A cart's drawbar swings 30 degrees each way on a fixed 16 mm steel post, and something must carry its weight at the bottom.

Datum is the top of the axle beam, a powder-coated face from which the post rises. The beam is a tube 30 mm wide with corners rounded to 3 mm, so the face is flat over the middle 24 mm of its width. A weld fillet of 2 mm runs round the post's foot. The drawbar's lower bush is PA6, with a flange of 25 mm outside diameter and 16.8 mm bore; its face must run 5 mm above datum. The handle can press down with 177 N. The part drops over the post before the drawbar and is held in by it.

Expect water and grit, and no greasing. 50,000 a year.

The weld is in the way: a flat washer would ride up on the fillet and sit crooked. I make a small cap with a hollow underside. The hollow is 23 mm across and 3 mm deep, against a weld 20 mm across and 2 mm high, so the ring stands clear of the weld. At the front and rear its foot reaches 1.5 mm past the beam's flat, over the rounded corners, and only the inner 0.5 mm of the wall bears there. About 132 of the foot's 157 mm² stand on flat steel, which at 177 N makes 1.3 MPa on average, little for acetal.

It is moulded in acetal, which slides on PA6 without grease. The foot is 27 mm across, so the bush's flange is carried out to its edge, and the height is the 5 mm asked for. Under 177 N the flange bears about 0.7 MPa on average.

The roof and outer wall are both 2 mm, which suits moulding. The bore of 16.5 mm drops easily over the post, and the outside has 0.6 degrees of draft.

The model, in CadQuery:

```python
"""Thrust ring. Stands on the axle beam, at z = 0. Its hollow clears the 2 mm weld fillet between the post and the beam's top; the drawbar's lower bush bears on the ring's top."""

from math import radians, tan
import cadquery as cq

DRAFT = 0.6
TAPER = tan(radians(DRAFT))
AXLE_HOLE = 16.5
THRUST_D, THRUST_H, THRUST_WALL = 27, 5, 2  # a hollow ring over the weld at the post's foot, on which the drawbar turns

bore, out, roof = AXLE_HOLE / 2, THRUST_D / 2, THRUST_H - THRUST_WALL
ring = (
    cq.Workplane("XZ")
    .polyline([
        (out, 0),
        (out - TAPER * THRUST_H, THRUST_H),
        (bore, THRUST_H),
        (bore, roof),
        (out - THRUST_WALL - TAPER * roof, roof),
        (out - THRUST_WALL, 0),
    ])
    .close()
    .revolve(360, (0, 0, 0), (0, 1, 0))
)

# the hollow's upper corner, then the top's outer edge
ring = ring.edges(cq.selectors.RadiusNthSelector(1)).fillet(1)
ring = ring.faces(">Z").edges(cq.selectors.RadiusNthSelector(-1)).fillet(0.5)

result = ring
```
